A small motorised slide positions a tool under a microscope. This part turns the motor's rotation into travel.

Datum: front face of the front bearing, positive toward the motor.

- Two ball bearings, bore 3 mm, inner rings 4.3 mm across, at 0 to 3 and 6 to 9 mm, with a loose spacer between. They must slide on by hand.
- An M3 x 0.5 lock nut at 9 to 12.2 mm clamps the inner rings.
- Coupling hub, bore 2 mm, from 12.8 to 15.8 mm, with an M2 set screw at 14.3 mm.
- The bronze drive nut will be cut to suit. It is 8 mm long and works between -42.5 and -12.5 mm. A lug that travels with it has a 4.6 mm hole.
- A fixed stop stands at -46 mm.
- 146 rpm must give 1.7 mm/s. The slide must stay put unpowered.
- Thrust 20 N, peak 30 N; torque 25 N mm.
- Humid room air; 180 a year.

Speed fixes the lead: 1.7 x 60 / 146 = 0.7 mm. That is the standard pitch of M4, which passes the lug's 4.6 mm hole with 0.3 mm all round. Its lead angle is 3.6°, well below the friction angle of steel on bronze, so it locks itself.

The thread runs from -43 to -11 mm and covers the nut's whole path. The front end stays 3 mm short of the stop. Behind the thread the 4 mm shank ends in a shoulder that bears on the inner ring and stays inside its 4.3 mm.

The journal is 2.99 mm, so both rings slide on. It carries the M3 thread at its rear. The tail is 1.99 mm with a flat for the set screw. Taken as a 1.75 mm round, it sees 16 x 25 / (π x 1.75³) = 24 MPa.

Every diameter steps down toward the motor, so bearings, lock nut and coupling go on from that end. It is turned from free-cutting stainless 303 and passivated; only the flat is milled.

The part in build123d (millimetres):

```python
"""Lead screw. z runs toward the motor; the brief's datum, the front bearing's front face, lies at z = 26 (BEARING_X)."""

from build123d import *

LEAD_IN = 0.3
SCREW_D = 4
SCREW_X0 = -17
BEARING_BORE = 3
BEARING_SLIP = 0.01
BEARING_X = 26
TAIL_D, TAIL_X0, TAIL_FLAT, SHAFT_PLAY = 2, 38.7, 0.25, 0.01
COUPLING_X = 38.8
COUPLING_HUB = 3
FLAT_X = COUPLING_X + 0.3
TAIL_X1 = COUPLING_X + COUPLING_HUB


def block(x0, x1, y0, y1, z0, z1, mode=Mode.ADD):
    with Locations(((x0 + x1) / 2, (y0 + y1) / 2, (z0 + z1) / 2)):
        Box(abs(x1 - x0), abs(y1 - y0), abs(z1 - z0), mode=mode)


def both(value):
    return (-value, value)


def turned(profile):
    """Revolves (diameter, z) corners about z."""
    with BuildSketch(Plane.XZ) as half:
        Polygon(*[(d / 2, z) for d, z in profile], align=None)
    revolve(half.sketch, Axis.Z)


def lead_screw_profile():
    journal, tail = BEARING_BORE - BEARING_SLIP, TAIL_D - SHAFT_PLAY
    return [(SCREW_D - 2 * LEAD_IN, SCREW_X0), (SCREW_D, SCREW_X0 + LEAD_IN), (SCREW_D, BEARING_X), (journal, BEARING_X), (journal, TAIL_X0 - (journal - tail) / 2),
            (tail, TAIL_X0), (tail, TAIL_X1 - 0.2), (tail - 0.4, TAIL_X1)]


with BuildPart() as screw:
    turned([(0, SCREW_X0), *lead_screw_profile(), (0, TAIL_X1)])
    block(*both(TAIL_D), TAIL_D / 2 - TAIL_FLAT, TAIL_D, FLAT_X, TAIL_X1, Mode.SUBTRACT)

result = screw.part
```
